Sixty page turners a year need an arm that carries two size 28 stepper motors and reaches out over a book. Everything is measured from the axis of the first motor, which stands on top of the arm: 22 mm pilot, M2.5 threads on a 23 mm square, and a 5 mm screw running down through it. The arm rests on the upper edge of a 6 mm plate, whose middle lies 18 mm behind the axis and which has M3 threads 10 mm to each side. The second motor hangs from a 34 mm wide plate on the arm's left side, centred 109 mm in front of the axis, with two M3 screws 12 mm apart. It weighs 125 g, and its fingertip presses on the paper with up to 5 N.

A straight bar does the whole job, so I mill it from 6061: 34 mm wide to match the hanging plate, 149 mm long and 6 mm thick.

The first motor's seat needs a 22.3 mm hole, which leaves only 11.7 mm of metal, and that is the weakest section. The fingertip bends it with 5 N x 109 mm = 0.55 N m, or about 8 MPa. The tip stands up to 146 mm to the left, so it twists the bar as well. Together that gives about 0.3 mm at the tip, little beside the give of a sprung finger. The thickness is set by the side screws, since an M3 thread in the edge needs metal above and below it.

The motor's screws come from underneath. The two M3 screws go down from above, behind the motor, where their heads clear its body by just over 1 mm. So each part can come off without the other.

CAD program (CadQuery, mm):

```python
"""Outrigger."""

import cadquery as cq

PITCH = {2.5: 0.45, 3: 0.5, 4: 0.7, 5: 0.8, 6: 1, 8: 1.25}
CLEARANCE = {2.5: 2.9, 3: 3.4, 4: 4.5, 5: 5.5, 6: 6.6}
PLATE_T = 10
NEMA11_HOLES = 23
PILOT_SEAT = 22.3
TURNER_Y = 510
APPROACH_Y = 499
SLIDE_T = 6
OUTRIGGER_W = 34
OUTRIGGER_SCREWS = 10
STROKE_MOUNT_SCREWS = 6
FINGER_Y = 390

TURNER_BACK = TURNER_Y + PLATE_T
SLIDE_Y = TURNER_BACK - SLIDE_T


def nema11_seat(body):
    """NEMA 11 face: M2.5 on a 23 square."""
    face = body.faces(">Z").workplane(origin=(0, 0, 0))
    return (
        face.hole(PILOT_SEAT)
        .faces(">Z").workplane(origin=(0, 0, 0))
        .rarray(NEMA11_HOLES, NEMA11_HOLES, 2, 2)
        .hole(CLEARANCE[2.5])
    )


def tapped_hole(body, plane, points, m, depth):
    pitch = PITCH[m]
    thread = plane.pushPoints(points).circle(m / 2).extrude(depth)
    drill = plane.pushPoints(points).circle((m - pitch) / 2).extrude(depth + 3.5 * pitch)
    return body.cut(thread).cut(drill)


def make_outrigger():
    """The origin is the first motor's axis, at the arm's underside; the second motor's end points to -y."""
    y_min = FINGER_Y - APPROACH_Y - OUTRIGGER_W / 2
    y_max = TURNER_BACK + 2 - APPROACH_Y
    arm = (
        cq.Workplane("XY")
        .box(OUTRIGGER_W, y_max - y_min, SLIDE_T, centered=(True, False, False))
        .translate((0, y_min, 0))
        .edges("|Z").fillet(1)
    )
    arm = nema11_seat(arm)
    screw_y = SLIDE_Y + SLIDE_T / 2 - APPROACH_Y
    arm = (
        arm.faces(">Z").workplane(origin=(0, 0, 0))
        .pushPoints([(-OUTRIGGER_SCREWS, screw_y), (OUTRIGGER_SCREWS, screw_y)])
        .hole(CLEARANCE[3])
    )
    side = cq.Workplane("YZ", origin=(-OUTRIGGER_W / 2, FINGER_Y - APPROACH_Y, SLIDE_T / 2))
    return tapped_hole(arm, side, [(-STROKE_MOUNT_SCREWS, 0), (STROKE_MOUNT_SCREWS, 0)], 3, 8)


result = make_outrigger()
```
